- Holds a gripper's stepper motor on a printed nylon adapter at the end of a robot arm.
- The motor is 42 mm square and 44 mm long. Four M3 holes on a 31 mm square run through it, threaded only in the last 11 mm at its front.
- The adapter's face is 64 mm across. It has four M3 inserts on a 52 mm circle, in line with the middles of the motor's sides.
- Motor and adapter share one axis.
- If the fingers jam, the wrist can twist the joint with 28 N m.
- The motor runs warm, in air up to 45 °C.
- It has to come off the arm with its motor.
- 20 a year.

The motor has no threads at its back, so something must be clamped there by long screws and then be fixed to the adapter from the front. A flat disc does both.

It is 3 mm 5052-H32, 62 mm across, laser-cut, then drilled and countersunk in a jig and tumbled. Metal keeps the screws tight where warm nylon would creep, and spreads the motor's heat.

Four M3 screws go through the disc and the motor into its front threads. Their heads are countersunk on the side away from the motor, so the disc lies flat on the adapter.

Four 3.4 mm holes on the 52 mm circle take the screws into the inserts. Their 5.5 mm heads stay 2 mm clear of the motor's sides, so a key reaches them with the motor on. At 28 N m each carries 28/(4 x 0.026) = 269 N.

The model, in CadQuery:

```python
"""Motor plate."""

import cadquery as cq

ADAPTER_NOSE = 62
MOTOR_PLATE_T, MOTOR_PLATE_PCD = 3, 52
NEMA_HOLES = 31
CLEAR = {2.5: 2.9, 3: 3.4, 4: 4.5, 5: 5.5, 6: 6.6, 8: 9, 12: 13}


def countersunk(spots, size, sunk=0):
    """A clearance hole down from the face for an ISO 10642 head."""
    mouth = 1.12 * size + sunk
    return spots.cskHole(CLEAR[size], 2 * mouth, 90)


def make_motor_plate():
    """The motor's back lies on z = 0, and longer tie screws hold it there in place of its own.."""
    plate = (
        cq.Workplane("XY")
        .circle(ADAPTER_NOSE / 2)
        .extrude(MOTOR_PLATE_T)
        .faces(">Z")
        .workplane()
        .polarArray(MOTOR_PLATE_PCD / 2, 0, 360, 4)
        .hole(CLEAR[3])
    )
    stepper_screws = plate.faces(">Z").workplane().rarray(NEMA_HOLES, NEMA_HOLES, 2, 2)
    return countersunk(stepper_screws, 3, sunk=0.1)


result = make_motor_plate()
```
